- Hollow shaft that carries a rolling camera head and lets its wires through. Datum: the fixed mount's front face; minus is toward the head.
- Head: a recess 42 mm across and 4 mm deep, its mouth at -18 mm, with four M3 threads on a 24 mm square and an O-ring in its floor. The screws go in from the mount's side.
- Two turning seals on a 24 mm track, at -14.8 and -11.6 mm.
- Bearing 20 × 37 × 13 from -9 mm; spacer to 7 mm; gear, 20 mm bore and 3 mm key, to 12 mm.
- A soft tube, 7 × 10 × 18 mm, turns a slip ring behind. It must be gripped at its front end only. The ring's 8 mm rotor starts at 9 mm, and the fixed bridge that carries the ring at 17 mm.
- Worst load: 170 N across the head, 171 mm ahead of the datum, plus 2 N m from its weight.
- Wet at the head end; 150 a year.

Everything that must run true lies on one axis, so I turn it from 316 bar, with seal track and bearing seats in one chucking. The track drops from 24 to 20 mm at -9 mm, and that step is the bearing's shoulder. Bearing, spacer and gear follow, held by a circlip in a groove at 12 mm.

Both seals are pushed on over the track's rear edge. A 0.6 mm chamfer at 45° could nick them there, and seal handbooks ask for 15 to 20°, so I turn a 20° cone, 1.1 mm long. It starts at 23.2 mm across, inside the seals' 23.5 mm, and ends at -10.1 mm, short of where they run.

The shoulder is the weak section. There the load gives 170 × 0.162 + 2 = 29.5 N m, and a 20 mm shaft with an 8 mm bore sees about 39 MPa.

The flange fills the head's recess and squeezes its O-ring. The four M3 heads are sunk into it, outside the track. Wires pass through the 8 mm bore. Behind it a 9.6 mm seat, 6 mm long, grips the 10 mm tube. The bore then opens to 12 mm, so the rest of the tube can flex and the slip ring is not forced to run true.

The part in build123d (millimetres):

```python
"""Roll spindle. z points astern from the mount's front face."""

from build123d import *

LEFT, RIGHT = SIDES = (-1, 1)
CLEARANCE = {2: 2.4, 2.5: 2.9, 3: 3.4, 4: 4.5, 5: 5.5, 6: 6.6}
SUNK_HEAD = 2.24  # ISO 10642: head across, in thread diameters
MOUNT_X = -244
ROLL_BEARING = -9
ROLL_TRACK = 24
ROLL_LEAD = (23.2, 1.1)  # the 20 degree cone that leads the seals onto the track: diameter where it starts, and length
ROLL_GEAR_X = (7, 12)
SLIP_TUBE = (7, 10, 18)
SLIP_SEAT = (9.6, 6)
SLIP_ROOM = 12
SPINDLE_END = ROLL_GEAR_X[1] + 3.5
SLIP_TUBE_X = SPINDLE_END - 0.5 - SLIP_TUBE[2]
SWING_X = -352
FORK_BACK = 90
SPINDLE_FLANGE = (42, 4)
SPINDLE_HOLES = 24


def corners(a, b):
    return [(i * a / 2, j * b / 2) for i in SIDES for j in SIDES]


def section(*points):
    """Half section of a round piece from (radius, z); a third number chamfers that corner."""
    outline = []
    for before, (r, z, *edge), after in zip(points[-1:] + points[:-1], points, points[1:] + points[:1]):
        here = Vector(r, z)
        outline += [here + (Vector(*other[:2]) - here).normalized() * edge[0] for other in (before, after)] if edge else [here]
    return Face(Wire.make_polygon([(p.X, 0, p.Y) for p in outline]))


def turned(*points):
    return Solid.revolve(section(*points), 360, Axis.Z)


def cut(places, cutter):
    with Locations(*places):
        add(cutter, mode=Mode.SUBTRACT)


def plain(d, depth, lead=0.0):
    """Flat-bottomed or through hole with a lead-in."""
    return turned((0, 0), (d / 2 + lead, 0), *([(d / 2, -lead)] if lead else []), (d / 2, -depth), (0, -depth))


def sunk(size, depth):
    """Clearance hole for an ISO 10642 head."""
    return plain(CLEARANCE[size], depth, (SUNK_HEAD * size - CLEARANCE[size]) / 2)


def keyseat(width, floor, low, high):
    """A round-ended slot along z, open toward +x."""
    with BuildSketch(Plane.YZ.offset(floor)) as slot:
        with Locations((0, (low + high) / 2)):
            SlotOverall(high - low, width, rotation=90)
    return Solid.extrude(slot.sketch.face(), (20, 0, 0))


d, thick = SPINDLE_FLANGE
back, clip, seat, mouth = SWING_X + FORK_BACK - MOUNT_X, ROLL_GEAR_X[1], SLIP_SEAT[0] / 2, SLIP_TUBE_X + SLIP_SEAT[1]
with BuildPart() as spindle:
    revolve(section((4, back - thick, 0.5), (d / 2 - 0.02, back - thick, 0.5), (d / 2 - 0.02, back), (ROLL_TRACK / 2, back), (ROLL_TRACK / 2, ROLL_BEARING - ROLL_LEAD[1]), (ROLL_LEAD[0] / 2, ROLL_BEARING), (10, ROLL_BEARING),
                    (10, clip), (9.5, clip), (9.5, clip + 1.3), (10, clip + 1.3), (10, SPINDLE_END, 0.5), (SLIP_ROOM / 2, SPINDLE_END, 0.5),  # DIN 471 groove
                    (SLIP_ROOM / 2, mouth + SLIP_ROOM / 2 - seat), (seat, mouth), (seat, SLIP_TUBE_X), (4, SLIP_TUBE_X)), Axis.Z)
    add(keyseat(3, 8.2, ROLL_GEAR_X[0], clip - 1).rotate(Axis.Z, 90), mode=Mode.SUBTRACT)
    cut([Pos(y, z, back) for y, z in corners(SPINDLE_HOLES, SPINDLE_HOLES)], sunk(3, thick))

result = spindle.part
```
